Between a robot's elbow joint and its forearm, this part turns the arm through a right angle. Take the crossing of the elbow axis z and the forearm axis x as the datum. The elbow's output flange, Ø110 and 6.5 mm thick, seats at z = 46.5 and is held by twelve M5 bolts on Ø97. The forearm's flange, Ø80 and 8 mm thick, seats at x = 60.5 with ten M4 bolts on Ø69. All these bolts stand in this part; both flanges pass over their heads by keyholes and are twisted home. An M2 screw then goes through each rim of this part into a thread in the flange: at z = 49, 97° from x toward y, and at x = 63.75, 81.5° from z toward −y. Rubber bands seal on this part's two rims, on lands of Ø114.8 and Ø84, each 1.5 mm wide. A hard brake stop puts about 360 N m through it about z. A 4.6 mm harness passes from one axis to the other and needs room for a loose loop, 150 mm long in all. The outside is exposed to dust and splashes, and people work beside it. Plan for 1,500 a year.

A hollow elbow with two different ends can't be turned, and milling it from solid would leave the inside out of reach. I have it gravity die cast in A356 over a sand core, and machine only the two ports.

The outside is a horn whose circles grow from Ø85 to Ø116, with a quarter ellipse as its back, so there are no corners to knock against. The wall is 5 mm. In a ring of Ø85 and 5 mm, 360 N m makes about 15 MPa. The hollow also takes the harness's slack.

Behind each recess stands a flange 12 mm thick, with bores of 80 and 54 mm for the wires. The M4 holes are blind in it. The M5 holes are 11.3 mm deep, and the drill's point, 1.3 mm more, breaks into the hollow. That costs no thread and lets nothing in, since the hollow lies behind the same seals. The M4 bolts see the moment as bending: 2 × 360 / (10 × 0.0345) = 2,090 N each, under a preload of about 3.9 kN. At the large port friction holds it: 12 × 6.3 kN × 0.15 × 48.5 mm = 550 N m. A small radial screw through each rim fixes the angle.

The part in CadQuery (millimetres):

```python
"""Elbow bend."""

import math
import cadquery as cq

ELBOW_OFFSET = 123.5
PITCH = {2: 0.4, 2.5: 0.45, 3: 0.5, 4: 0.7, 5: 0.8, 6: 1}  # ISO metric coarse
WASHER = {3: (6, 0.6), 4: (8, 0.8), 5: (9, 1), 6: (11, 1.6)}  # ISO 10673 type S: outside, thickness
EDGE, SPOT_FACE = 0.4, 0.3  # lead-in chamfer; the flat under a locating screw


class COUPLING_25:
    d, flange, t = 116, 110, 6.5
    bolt, length, count, r = 5, 16, 12, 48.5
    lock, lock_angle, seat = 2, 97, 114.8


class COUPLING_17:
    d, flange, t = 85, 80, 5.5
    bolt, length, count, r = 4, 14, 10, 34.5
    lock, lock_angle, seat = 2, 81.5, 84


class COUPLING_ROOT(COUPLING_17):  # the forearm's root bears all of the elbow's torque
    t, length = 8, 16


LAND = 1.5  # under each edge of a band


class SIZE_25:
    out = 70.5


class BEND:
    rise, run = ELBOW_OFFSET - SIZE_25.out, 68.5
    collar, wall, flange = 5.5, 5, 12
    large_bore, small_bore = 80, 54
    large = cq.Plane((0, 0, rise - COUPLING_25.t), (1, 0, 0), (0, 0, 1))
    small = cq.Plane((run - COUPLING_ROOT.t, 0, 0), (0, 0, 1), (1, 0, 0))


def polar(r, degrees):
    return r * math.cos(math.radians(degrees)), r * math.sin(math.radians(degrees))


def circle_of(r, count):
    """Evenly spaced points; they straddle the x axis."""
    return [polar(r, 180 / count + n * 360 / count) for n in range(count)]


def drill(plane, spots, d, depth):
    """Like holes that start on a plane and run against its normal."""
    return cq.Workplane(plane).pushPoints(spots).circle(d / 2).extrude(-depth)


def radial(c, port, d):
    """The plane on which a coupling's locating screw meets the diameter d."""
    height = (c.t - LAND) / 2
    origin = port.toWorldCoords((*polar(d / 2, c.lock_angle), height))
    return cq.Plane(origin, port.zDir, origin - port.toWorldCoords((0, 0, height)))


def bolt_holes(body, c, port):
    """Blind threads for the coupling's bolts."""
    pitch = PITCH[c.bolt]
    grip = c.length - c.t - WASHER[c.bolt][1]
    depth = round(grip + 1.7 * pitch, 1)
    spots = circle_of(c.r, c.count)
    return (
        body
        .cut(drill(port, spots, c.bolt, depth))
        .cut(drill(port, spots, c.bolt - pitch, depth + 1.7 * pitch))
    )


def rim_hole(body, c, port):
    plane = radial(c, port, c.d + 1)
    return (
        body
        .cut(drill(plane, [(0, 0)], c.lock + 0.2, (c.d - c.flange) / 2 + 1))
        .cut(drill(plane, [(0, 0)], 2 * c.lock + 0.5, 0.5 + SPOT_FACE))
    )


def recess(body, c, port):
    """The seat that centres a keyhole flange, and the band's land on its rim."""
    seat = cq.Workplane(port).circle(c.flange / 2).extrude(c.t)
    lead_in = cq.Solid.makeCone(
        c.flange / 2 - EDGE, c.flange / 2 + EDGE, 2 * EDGE,
        port.toWorldCoords((0, 0, c.t - 2 * EDGE)), port.zDir,
    )
    land = (
        cq.Workplane(port)
        .workplane(offset=c.t - LAND)
        .circle((c.d + 1) / 2)
        .circle(c.seat / 2)
        .extrude(LAND + 1)
    )
    return body.cut(seat).cut(cq.Workplane(obj=lead_in)).cut(land)


def bend_sweep(inset):
    """Circles that fan out from the throat; the bend's back is a quarter ellipse."""
    pivot = cq.Vector(BEND.run - BEND.collar, 0, BEND.rise - BEND.collar)
    throat = pivot.x - COUPLING_25.d / 2
    sections = []
    for angle in range(0, 91, 15):
        along, down = polar(1, angle)
        back = 1 / math.hypot(along / (throat + COUPLING_25.d), down / (throat + COUPLING_17.d))
        outward = cq.Vector(-along, 0, -down)
        plane = cq.Plane(pivot + outward * ((throat + back) / 2), outward, cq.Vector(-down, 0, along))
        sections.append(cq.Workplane(plane).circle((back - throat) / 2 - inset).wire().val())
    return cq.Workplane(obj=cq.Solid.makeLoft(sections))


def bend_skin():
    horn = bend_sweep(0)
    top = cq.Solid.extrudeLinear(horn.faces(">Z").val(), cq.Vector(0, 0, BEND.collar))
    side = cq.Solid.extrudeLinear(horn.faces(">X").val(), cq.Vector(BEND.collar, 0, 0))
    return horn.union(cq.Workplane(obj=top)).union(cq.Workplane(obj=side))


def bend_room(past=1):
    """The hollow behind the two bolt flanges, with their bores."""
    behind = cq.Workplane("XY").box(200, 200, 200).translate(
        (BEND.small.origin.x - BEND.flange - 100, 0, BEND.large.origin.z - BEND.flange - 100)
    )
    room = bend_sweep(BEND.wall).intersect(behind)
    for port, c, bore in ((BEND.large, COUPLING_25, BEND.large_bore), (BEND.small, COUPLING_ROOT, BEND.small_bore)):
        room = room.union(
            cq.Workplane(port)
            .workplane(offset=c.t + past)
            .circle(bore / 2)
            .extrude(-(c.t + BEND.flange + past + 2))
        )
    return room


part = bend_skin().cut(bend_room())
for port, c in ((BEND.large, COUPLING_25), (BEND.small, COUPLING_ROOT)):
    part = recess(part, c, port)
    part = bolt_holes(part, c, port)
    part = rim_hole(part, c, port)

result = part
```
